Lab staff in wet gloves work six keys on a power supply's front, then wipe it with water or ethanol. This part is the surface they touch, and no liquid may get past it. Keys should need under 5 N.

From the centre of its seat, seen from the front:

- The seat is 79.9 x 54.9 mm, with 1.5 mm corners.
- Six switch stems, 3.5 mm thick, stand in a row 14.3 below centre, 12.6 apart. Their tips are 0.2 mm in front of the seat; they yield at 1.6 N and travel 0.25.
- Round them the panel is sunk 1 mm over 75 x 15.
- A clear pane, 67.5 x 27.5, lies flush with the seat, 9.2 above centre. Of it, 56 x 16.5 must stay visible.
- A red lamp shines from 25.2 right, 9.6 below.

Volume is 4,000 a year. Our presses emboss only metal.

Separate keys would leave gaps for liquid, so a single polyester film, 0.3 mm thick, covers all six and the lamp. PET stands the ethanol and repeated flexing.

Each key is a shallow pillow, 9.4 mm across the top and raised 0.4 mm. The stem's tip reaches 0.2 into it, which leaves 0.2 of free play. Over the sunk area the film is not glued and gives at about 5 N/mm. Pressing through 0.45 mm then costs 2.3 N, plus 1.6 for the switch: about 3.9 N, to be confirmed on samples.

With no press to emboss plastic, the pillows are formed warm over a tool; their 45-degree flanks suit that. The outline and the display's cut-out are routed afterwards.

The cut-out is 59.5 x 19.5 mm. It clears the visible area and overlaps the pane by 4 mm all round, which is the bond that seals it. A small blister, 3 mm across, marks the lamp without piercing the film.

CAD program (build123d, mm):

```python
"""Overlay. Polyester film with six pillow keys and the lamp's blister; its back is at z = 0 and they rise to -z, so +x is to the left as seen from the front."""

import math
from build123d import *

DRAFT = 0.6
OVERLAY, FILM, FILM_R = (79.5, 54.5), 0.3, 1.5
KEY_PITCH, KEY_Z, KEY_D, KEY_RISE = 12.6, -14.3, 9.4, 0.4
KEYS = [((2.5 - k) * KEY_PITCH, KEY_Z) for k in range(6)]  # up, down, mode, constant, start, stop
LAMP = (-2 * KEY_PITCH, -9.6)
LAMP_D = 3
PILLOWS = [(KEY_D, KEYS), (LAMP_D, [LAMP])]
LCD_Z = 9.2
LCD_FRAME = (59.5, 19.5)
PANE_R = 2
BASE = (Align.CENTER, Align.CENTER, Align.MIN)


def tan(degrees):
    return math.tan(math.radians(degrees))


def peg(d, start, end, angle=DRAFT):
    """A boss or cored hole, d across at start and wider toward end."""
    with BuildPart(Plane((0, 0, start), z_dir=(0, 0, end - start))) as cone:
        Cone(d / 2, d / 2 + abs(end - start) * tan(angle), abs(end - start), align=BASE)
    return cone.part


def overlay_plan():
    with BuildSketch() as plan:
        RectangleRounded(*OVERLAY, FILM_R)
        with Locations((0, LCD_Z)):
            RectangleRounded(*LCD_FRAME, PANE_R, mode=Mode.SUBTRACT)
    return plan.sketch


with BuildPart() as film:
    extrude(overlay_plan(), -FILM)
    for z, mode in ((-FILM, Mode.ADD), (0, Mode.SUBTRACT)):
        for d, places in PILLOWS:
            with Locations(*places):
                add(peg(d, z - KEY_RISE, z, 45), mode=mode)

result = film.part
```
